- Lever that shuts a drain hole in a horn's front bow and opens it when its tail is pressed. 1,500 a year.
- Datum: pivot axis; x toward the tail, z away from the tube.
- Drain seat: 4 mm ring at x = -17.7, z = -5.7 mm, its axis leaning 16° away from the pivot.
- Cork pad, 8 mm across and 3 mm thick, squeezed 0.2 mm when shut.
- A hub fills the 8.5 mm fork. The lever sits on its 4.2 mm spigot, between 2.15 and 4.15 mm to one side of the middle.
- A 7.7 mm spring coil fills the rest of the hub. Its leg pushes up at z = 4 mm, out to x = 6 mm, with 60 N mm shut and 115 open.
- The bow's skin lies 5.5 mm under the pivot and curves away at a 62 mm radius.
- Breath at 0.15 bar; a careless push of 25 N.

Shut, the spring presses the pad down with 60 / 18.6 = 3.2 N. Breath on the 4 mm ring lifts with only 0.2 N, so the key stays tight.

The shape curves in two directions and varies in thickness, which suits a forging in brass CW617N, parted on its middle plane. Nickel plate protects it from sweat.

- **Cup:** 9.7 mm across, with an 8.1 mm recess 0.8 mm deep to hold the glued pad.
- **Cheek:** 2 mm thick, with a 4.3 mm hole that leaves 0.05 mm for brazing to the spigot.
- **Coil room:** milled 8 mm wide beside the cheek. Its flat top takes the spring's leg.
- **Tail:** 25 mm long and up to 7 mm wide. Pressed 20 mm out, it starts to open at 60 / 20 = 3 N.

After 22° the tip meets the bow, with the pad about 7 mm clear. A harder push then goes into the tube and doesn't bend the lever.

The model, in CadQuery:

```python
"""Bow water key."""

from math import cos, hypot, radians, sin, tan
import cadquery as cq

GAP = 0.05
BUTT = 0.2
PITCH = 26
PORT_Z = 126
HIGH_PORT = 7
PORT_SKEW = 25
TUBE_D = 12
BEND_R = 18
KNUCKLE_STRAIGHT = 8.7
KNUCKLE_END = 23
MAIN_Y = -KNUCKLE_STRAIGHT * sin(radians(PORT_SKEW)) - BEND_R * (1 - cos(radians(PORT_SKEW)))
JOINT, JOINT_D, BOTTOM_SLOPE = cq.Vector(-16, 6, 12.5), 16.8, 2  # the front bow's large end: its centre in the horn, its diameter and its slope in degrees
BOWS = {"branch": dict(y=MAIN_Y, z=PORT_Z + HIGH_PORT, start=-PITCH - KNUCKLE_END - BUTT, corners=(-216, -212), bend=55, power=1.5)}  # the powers of the tapers tune the open notes
KEYS = {"bow": dict(span=16, tip=0)}
KEY_BASE_D = 9.5
PIVOT_H = 5.5
EAR_GAP = 8.5
SEAT_H = 2.3
KEY_PAD_D = 8
KEY_PAD_T = 3
KEY_PAD_SQUEEZE = 0.2
CUP_H = 2.4
CUP_RECESS = 0.8
CUP_Z = SEAT_H - KEY_PAD_SQUEEZE + KEY_PAD_T - CUP_RECESS
LEVER_T = 2
END_PLAY = 0.1
HUBS = {"key": dict(spigot=4.2)}
CHEEK_Y = EAR_GAP / 2 - END_PLAY - LEVER_T
TORSION = {"key": dict(legs=(6, 4.2))}
COIL_ROOM = 8


def turned(plane, *section):
    """A half section of (radius, z) points, revolved about the plane's y axis."""
    return cq.Workplane(plane).polyline(section).close().revolve(360, (0, 0), (0, 1))


def limb(*rows):
    """A smooth oval bar in XZ through rows of (x, z, width, thickness)."""
    points = [cq.Vector(x, 0, z) for x, z, _, _ in rows]
    params = [0.0]
    for a, b in zip(points, points[1:]):
        params.append(params[-1] + (b - a).Length)
    spine = cq.Edge.makeSpline(points, parameters=params)
    sections = []
    for point, param, (_, _, width, thickness) in zip(points, params, rows):
        plane = cq.Plane(point, xDir=(0, 1, 0), normal=spine.tangentAt(param, mode="parameter"))
        sections.append(cq.Workplane(plane).ellipse(width / 2, thickness / 2).val())
    return cq.Workplane(obj=cq.Solid.makeLoft(sections))


def key_bend():
    """Radius of the bend that carries the key, and the radius of its tube."""
    bow = BOWS["branch"]
    bend = bow["bend"]
    high = hypot(bow["y"] - JOINT.y, bow["z"] - JOINT.z)
    upper, lower = [x - JOINT.x for x in bow["corners"]]
    points = [cq.Vector(bow["start"] - JOINT.x, high), cq.Vector(upper, high),
              *[cq.Vector(x, x * tan(radians(BOTTOM_SLOPE))) for x in (lower, -BUTT)]]
    runs = [b - a for a, b in zip(points, points[1:])]
    turns = [a.getAngle(b) for a, b in zip(runs, runs[1:])]
    length = sum(run.Length for run in runs) + sum(bend * (turn - 2 * tan(turn / 2)) for turn in turns)
    # share of the centre line at the middle of the lower bend
    u = 1 - (runs[-1].Length - bend * tan(turns[-1] / 2) + bend * turns[-1] / 2) / length
    return bend, TUBE_D / 2 + (JOINT_D - TUBE_D) / 2 * u ** bow["power"]


def cup_place(kind):
    """The cup's mouth, seen from the pivot: x across the mouth, y along the cup's axis."""
    r, span = sum(key_bend()), radians(KEYS[kind]["span"])
    origin = (-(r + CUP_Z) * sin(span), 0, (r + CUP_Z) * cos(span) - r - PIVOT_H)
    return cq.Plane(origin, xDir=(cos(span), 0, sin(span)), normal=(0, -1, 0))


def key_forging(kind):
    """Parted on XZ."""
    cup, tip, r = cup_place(kind), KEYS[kind]["tip"], KEY_BASE_D / 2 + 0.1
    root, knee = [cup.toWorldCoords(point) for point in ((2.5, 1.5), (7.5, 3))]
    hub = cq.Solid.makeLoft(
        [cq.Workplane("XZ", origin=(0, y, 1.3)).ellipse(3.5 - draft, 4.8 - draft).val()
         for y, draft in ((-1, 0.1), (0, 0), (CHEEK_Y + LEVER_T, 0.25))],
        True,
    )
    bar = limb((root.x, root.z, 2.6, 1.2), (knee.x, knee.z, 3.4, 2.6), (0, 5.1, 4.5, 2.6), (8, 4.4, 4.5, 2.2), (17, 2.3 + 0.6 * tip, 7, 2.1), (22, 0.9 + 0.9 * tip, 6, 2), (25, tip, 2.6, 1.5))
    return (
        cq.Workplane(obj=hub)
        .union(bar)
        .union(turned(cup, (0, -0.9), (r, 0), (r, CUP_H - 0.6), (0, CUP_H + 0.2)))
    )


def coil_room():
    """Milled beside the cheek; the spring's leg bears on its flat."""
    leg = TORSION["key"]["legs"][0]
    return (
        cq.Workplane("XZ", origin=(0, CHEEK_Y, 0))
        .center(leg / 2, 0)
        .slot2D(leg + COIL_ROOM, COIL_ROOM)
        .extrude(EAR_GAP)
    )


kind = "bow"

pivot = cq.Workplane("XZ").circle(HUBS["key"]["spigot"] / 2 + GAP).extrude(EAR_GAP, both=True)

# clears the mouth of the cup and sinks the recess for the pad
mouth_r, pad_r = KEY_BASE_D / 2 + 0.25, KEY_PAD_D / 2 + GAP
mouth = turned(cup_place(kind), (0, -2), (mouth_r, -2), (mouth_r, 0), (pad_r, 0), (pad_r, CUP_RECESS), (0, CUP_RECESS))

result = key_forging(kind).cut(coil_room()).cut(pivot).cut(mouth)
```
